This barrel guides the spring-loaded pin that locks a bench's backrest. It sits crosswise in a beam 80 mm wide and 40 mm deep with 2.5 mm walls. Distances here run outward from the beam's middle plane. A perforated arc, 11 mm thick in all, sweeps through the beam centred on that plane. The pin has a 15.8 mm guide body that ends in a shoulder at 26 mm. A spring of 14.5 mm outside diameter fills the next 40 mm, and an M18 x 1.5 guide nut reaches 10 mm into the barrel behind it, under a 25 mm head. Users pull the pin out by 22 mm. A person leaning on the backrest loads the pin sideways with about 840 N. Yearly need: 600.

The stack of pin, spring and nut sets the outer end: 26 + 40 + 10 = 76 mm from the beam's middle. The inner end stops at 7.5 mm, 2 mm clear of the moving arc, so the barrel is 68.5 mm long.

I turn it from S235 bar, because it has to be welded into the beam. The part inside is 25 mm across and passes through a drilled hole. Outside, the barrel steps up to 30 mm, and that shoulder lands on the beam's side and sets the depth without a gauge. The larger diameter also leaves 6 mm of wall round the M18 thread.

The 16 mm bore gives the pin body 0.2 mm of play. The thread runs 13 mm deep for a 10 mm nut, so the nut's head always seats on the end face. Bore and thread are masked when the frame is powder-coated.

The model, in CadQuery:

```python
"""Short barrel. z = 0 is its inner end, 7.5 mm from the beam's middle plane; z runs outward."""

import cadquery as cq

RAIL = (40, 80, 2.5)
HALF_RAIL = RAIL[1] / 2
TAP_DRILL = {3: 2.5, 5: 4.2, 6: 5, 8: 6.8, 10: 8.5, 12: 10.2, 18: 16.5}
SHORT_PIN = 112
PIN_BODY = 16
PIN_THREAD = 16
BARREL_D = 25
BACK_BARREL_D = 30
BARREL_GAP = 7.5
NUT_THREAD = 18
NUT_L = 10
NUT_HEAD = 6
PIN_OUT = NUT_HEAD + PIN_THREAD  # from the barrel's mouth to the pin's end
BACK_TIP_X = -14
BACK_BARREL_TO = BACK_TIP_X + SHORT_PIN - PIN_OUT

length = BACK_BARREL_TO - BARREL_GAP
head = BACK_BARREL_TO - HALF_RAIL

result = (
    cq.Workplane("XY")
    .circle(BARREL_D / 2)
    .extrude(length)
    .faces(">Z")
    .workplane(offset=-head)
    .circle(BACK_BARREL_D / 2)
    .extrude(head)
    .faces(">Z")
    .workplane()
    .hole(PIN_BODY)
    .faces(">Z")
    .workplane()
    .hole(TAP_DRILL[NUT_THREAD], NUT_L + 8)
    .faces(">Z")
    .workplane()
    .hole(NUT_THREAD, NUT_L + 3)
)
```
